A 70 g camera box hangs under a drone on four soft dampers, and its lid carries all of it. Datum: drone centre at floor level, y to the nose, z up.

The drone's belly is at z 53. The dampers sit between belly and lid at (±22, 25) and (±22, 54). They bridge a 4 mm gap, and their 6 mm necks grip a 1.5 mm thickness.

The open box below ends at z 43.5. Its outline is 73 x 61 mm, centred at (0, 40.5), with the two front corners cut off by 5 x 14 mm and walls of 1.2 mm. Screws of 2.2 x 6.5 mm come up through it at (±31, 40) and (±28, 63), from heads at z 36 through seats that end at z 38. The camera inside reaches z 45.4.

A 5 g landing pulls with 3.4 N. The box is taken off for service while the lid stays on the drone. 100 a year.

The dampers fix the top: 4 mm under the belly is z 49, and the roof is 1.5 mm thick to suit their necks, with four 6 mm holes. The holes share only 3.4 N in a landing.

Screws from below need thread in the lid, because the lid stays on the drone. Four pillars, 5.2 mm in diameter, run from the roof down to the box's seats at z 38, with 1.7 mm pilots. The screws clamp pillar to seat, so the load need not pass through the thin rims.

Side walls are 1.2 mm and follow the box's outline. Two tabs, 12 mm long, reach 2 mm into the box and centre it from side to side while the screws are started. Fore and aft nothing guides it, and the rims are lined up by hand. The roof's underside at z 47.5 clears the camera by about 2 mm.

Long pillars, tabs and thin walls come out in one piece in sintered PA12, top down, with no mould to pay off over 100 a year.

The part in build123d (millimetres):

```python
"""Module lid."""

from functools import cache
from build123d import *

WALL = 1.5
PLAY = 0.2
LIP_T, LIP_H = 1, 2
BOX_W, BOX_L, BOX_R, BOX_X, BOX_Y = 73, 61, 6, 0, 40.5
FACET_W, FACET_L = 5, 14                        # its front corners are cut off
BOX_UNDER, BOX_SEAM, BOX_TOP, BOX_WALL = 35.5, 43.5, 49, 1.2
DAMPERS = [(x, y) for x in (-22, 22) for y in (25, 54)]
DAMPER_NECK = 6
BOX_SCREWS = [(BOX_X + s * x, y) for s in (-1, 1) for x, y in ((31, 40), (28, 63))]
BOX_SCREW_Z = BOX_UNDER + 0.5                   # their heads stand proud
ST_PILOT = 1.7
UP = (Align.CENTER, Align.CENTER, Align.MIN)
DOWN = (Align.CENTER, Align.CENTER, Align.MAX)


def at_height(points, z, y=0):
    return [(px, py + y, z) for px, py in points]


@cache
def rounded_outline(right, inset=0):
    """An outline from the corners of its right half, tail first, each with its radius."""
    corners = [*right, *(((-x, y), r) for (x, y), r in reversed(right) if x)]
    with BuildSketch() as outline:
        Polygon(*(p for p, _ in corners), align=None)
        for p, r in corners:
            fillet(outline.vertices().sort_by_distance((*p, 0))[0], r)
        if inset:
            offset(amount=-inset)
    return outline.sketch


def box_outline(inset=0):
    half, rear, front = BOX_W / 2, BOX_Y - BOX_L / 2, BOX_Y + BOX_L / 2
    return Pos(BOX_X, 0) * rounded_outline((((half, rear), BOX_R), ((half, front - FACET_L), BOX_R), ((half - FACET_W, front), BOX_R - 2)), inset)


with BuildPart() as lid:
    extrude(Pos(0, 0, BOX_SEAM) * box_outline(), BOX_TOP - BOX_SEAM, dir=(0, 0, 1))
    fillet(lid.faces().sort_by(Axis.Z)[-1].edges(), 3)
    with BuildPart(mode=Mode.SUBTRACT) as room:
        extrude(Pos(0, 0, BOX_SEAM) * box_outline(BOX_WALL), BOX_TOP - WALL - BOX_SEAM, dir=(0, 0, 1))
        fillet(room.faces().sort_by(Axis.Z)[-1].edges(), 1.5)
    for s in (-1, 1):                                           # tabs that centre it sideways in the housing
        with Locations((BOX_X + s * (BOX_W / 2 - BOX_WALL - PLAY - LIP_T / 2), BOX_Y + 9, BOX_SEAM - LIP_H)):
            Box(LIP_T, 12, LIP_H, align=UP)
            with Locations((s * PLAY, 0, LIP_H)):
                Box(LIP_T + 2 * PLAY, 12, BOX_TOP - BOX_SEAM - 1.4, align=UP)
    with Locations(*at_height(BOX_SCREWS, BOX_SCREW_Z + 2)):
        Cylinder(2.6, BOX_TOP - WALL - BOX_SCREW_Z - 2, align=UP)
        Cylinder(ST_PILOT / 2, 5.5, align=UP, mode=Mode.SUBTRACT)
    with Locations(*at_height(DAMPERS, BOX_TOP)):
        Cylinder(DAMPER_NECK / 2, WALL, align=DOWN, mode=Mode.SUBTRACT)

result = lid.part
```
